This ring is the fixed half of a wrap spring brake in a window actuator. The spring expands into it to hold the load, and slips in it while the motor runs. It also centres the motor.

From the motor's face:
- Mounting plate, up to 2 mm; don't touch it.
- Motor boss: 12.96 mm across, 3.5 mm high.
- Spring: 0.5 mm wire, 12.4 mm outside when free, to be closed to 12 mm. It lies between 4.7 and 10.1 mm and must not creep further from the motor.
- Worm bearing: its 16 mm outer ring starts at 14 mm and must be held there endways.
- Snap ring on the worm: 10.2 mm across, from 13 to 14 mm, turning.
- Gearbox bore round all this: 16.01 mm, aluminium.

The brake holds 53 mN m, and slips at 3,550 rpm in grease with 1.5 W of heat. 4,000 a year.

Wear decides the material: a spring slips in the bore whenever the window moves. The drum is 100Cr6, turned, hardened to 60 HRC and ground.

Its outside is 16.03 mm, a light press in the 16.01 mm bore, which also leads the heat into the aluminium. It runs from 2.25 to 14 mm. The far end holds the bearing's ring, and the near end stays 0.25 mm off the plate, so the drum seats on the bearing alone.

Inside there are three steps:
- 13 mm up to 3.8 mm, to centre the motor's boss.
- 12 mm for the spring, which closes it by 0.4 mm and so gives its grip.
- A lip of 11.2 mm from 10.3 mm onward. It stops the coils and still clears the turning snap ring by 0.5 mm.

The motor's seat, the spring's bore and the outside are ground, so that motor and worm share one axis. The wall round the spring is 2 mm.

The model, in OpenSCAD:

```openscad
// Brake drum. Its bore pilots the motor. It is pressed in until its end holds the worm's bearing against the lid's shoulder.

$fn = 96;

MOTOR_PILOT = 13;
MOTOR_PLATE_T = 2;
LEAD_IN = 0.3;
BEARING_688 = [8, 10.6, 16, 5];  // ZZ, clearance C3: bore, inner ring, outside, width
BUSH_PRESS = 0.03;
DRUM_BORE = 12;
DRUM_PILOT_END = 3.8;
DRUM_LIP = [11.2, 10.3];  // lip: diameter, from
DRUM_END = 14;
DRUM_GAP = 0.25;  // to the motor's plate: the drum seats on the bearing alone
DRUM_AT = MOTOR_PLATE_T + DRUM_GAP;
DRUM_D = BEARING_688[2] + BUSH_PRESS;

module drum() {
    outside = DRUM_D / 2;
    pilot = MOTOR_PILOT / 2;
    bore = DRUM_BORE / 2;
    lip = DRUM_LIP[0] / 2;
    lip_from = DRUM_LIP[1];

    rotate_extrude()
        polygon([
            // outside, with a lead-in at both ends
            [outside - LEAD_IN, DRUM_AT],
            [outside, DRUM_AT + LEAD_IN],
            [outside, DRUM_END - LEAD_IN],
            [outside - LEAD_IN, DRUM_END],
            // lip, bore and motor pilot, from the top down
            [lip + LEAD_IN, DRUM_END],
            [lip, DRUM_END - LEAD_IN],
            [lip, lip_from],
            [bore, lip_from],
            [bore, DRUM_PILOT_END + LEAD_IN],
            [pilot, DRUM_PILOT_END],
            [pilot, DRUM_AT + LEAD_IN],
            [pilot + LEAD_IN, DRUM_AT]
        ]);
}

drum();
```
